A handheld, mains-powered rubber extruder draws its motor's cooling air through a 40 mm eye in the rear wall of the motor housing, and needs that end closed so that air passes but no finger reaches the fan. From the joint with the housing, on the motor's axis, the outside carries on an 89.2 mm round with a 59.2 mm wide flat, corners rounded 5 mm, 45.1 mm from the axis toward the pistol grip; inside the joint stands a round step, 83.8 mm across and 3 mm long, two 8 mm bosses with 3 mm holes end 8 mm behind the joint, 25 mm from the axis toward the grip and away from it, and two tie rods with 9 mm washers end 11 mm behind it, 37 mm to either side of the axis, at right angles to the line through the bosses. It carries no working load, meets rubber dust at 5 to 35 °C, and is needed 1,000 times a year.

Air has to get in and fingers have to stay out. Ten slots, 4 mm wide, are far too narrow for a 12 mm test finger, and together they open about 10 x 30 x 4 = 1,200 mm², close to the eye's 1,257 mm². They run out over the rounded rear edge and down the side, so leaning the end against something doesn't shut them.

The cover is moulded in flame-retardant, glass-filled PA6, because it insulates and encloses a mains motor. Its 2.5 mm wall fits over the housing's step with 0.2 mm of play where both are round and clears the tie rods' washers by 0.5 mm.

The cover is 57 mm long, but its two screws are only 16 mm long: their heads sit at the bottom of deep wells, on 2.5 mm floors that rest on the housing's bosses. Slots, wells and walls all taper along the axis, by 1 or 2 degrees, so the mould opens in one direction without slides.

The part in CadQuery (millimetres):

```python
"""Rear cover."""

from math import radians, tan
import cadquery as cq

X_HOUSING = 440
X_REAR = 543
X_END = 600
FOOT_W = 60
WALL = 2.5
HOUSING_R = 45.5
HOUSING_L = X_REAR - X_HOUSING
HOUSING_DRAFT = 0.5
HOUSING_END_R = HOUSING_R - HOUSING_L * tan(radians(HOUSING_DRAFT))
SHROUD_Z = 92.5
REAR_L, REAR_EDGE, REAR_DRAFT, REAR_SCREW_R, REAR_BOSS_L, VENTS, VENT_PITCH, VENT_W = X_END - X_REAR, 8, 2, 25, 16, 5, 9.5, 4


def rod(d, z0, z1, draft, at=((0, 0),)):
    """Drafted cylinders from z0 to z1; they narrow from z0 on."""
    length = abs(z1 - z0)
    cone = cq.Solid.makeCone(
        d / 2, d / 2 - length * tan(radians(draft)), length, cq.Vector(0, 0, z0), cq.Vector(0, 0, z1 - z0)
    )
    return cq.Workplane("XY").pushPoints(at).eachpoint(lambda loc: cone.moved(loc))


REAR_SCREWS = [(-REAR_SCREW_R, 0), (REAR_SCREW_R, 0)]


def rear_body(inset):
    """The motor housing's shape, round with a flat toward the grip, or what lies inset under its skin."""
    length = REAR_L - inset
    width = HOUSING_END_R + 0.5 - inset
    flat = (
        cq.Workplane("XY")
        .center(-width / 2, 0)
        .rect(width, 2 * (HOUSING_END_R - HOUSING_R - inset) + FOOT_W + 1)
        .extrude(length, taper=REAR_DRAFT)
        .edges()
        .filter(lambda e: e.Center().z > 1 and e.Center().x < -10)
        .fillet(5 - inset)
    )
    body = rod(2 * (HOUSING_END_R - inset), 0, length, REAR_DRAFT).faces(">Z").edges().fillet(REAR_EDGE - inset)
    return body.union(flat)


REAR_SEAT = SHROUD_Z + WALL + REAR_BOSS_L - HOUSING_L

vents = (
    cq.Workplane("XY", origin=(0, 0, REAR_L))
    .rarray(VENT_PITCH, 70, VENTS, 2)
    .rect(VENT_W, 50)
    .extrude(-11, taper=2)
)
screw_holes = cq.Workplane("XY", origin=(0, 0, REAR_SEAT)).pushPoints(REAR_SCREWS).circle(4 / 2).extrude(WALL)

cover = (
    rear_body(0)
    .cut(rear_body(WALL))
    .union(rod(13, REAR_L - 1, REAR_SEAT, 1, REAR_SCREWS))
    .cut(vents)
    .cut(rod(9, REAR_L, REAR_SEAT + WALL, 1, REAR_SCREWS))  # screw wells
    .cut(screw_holes)
)

result = cover
```
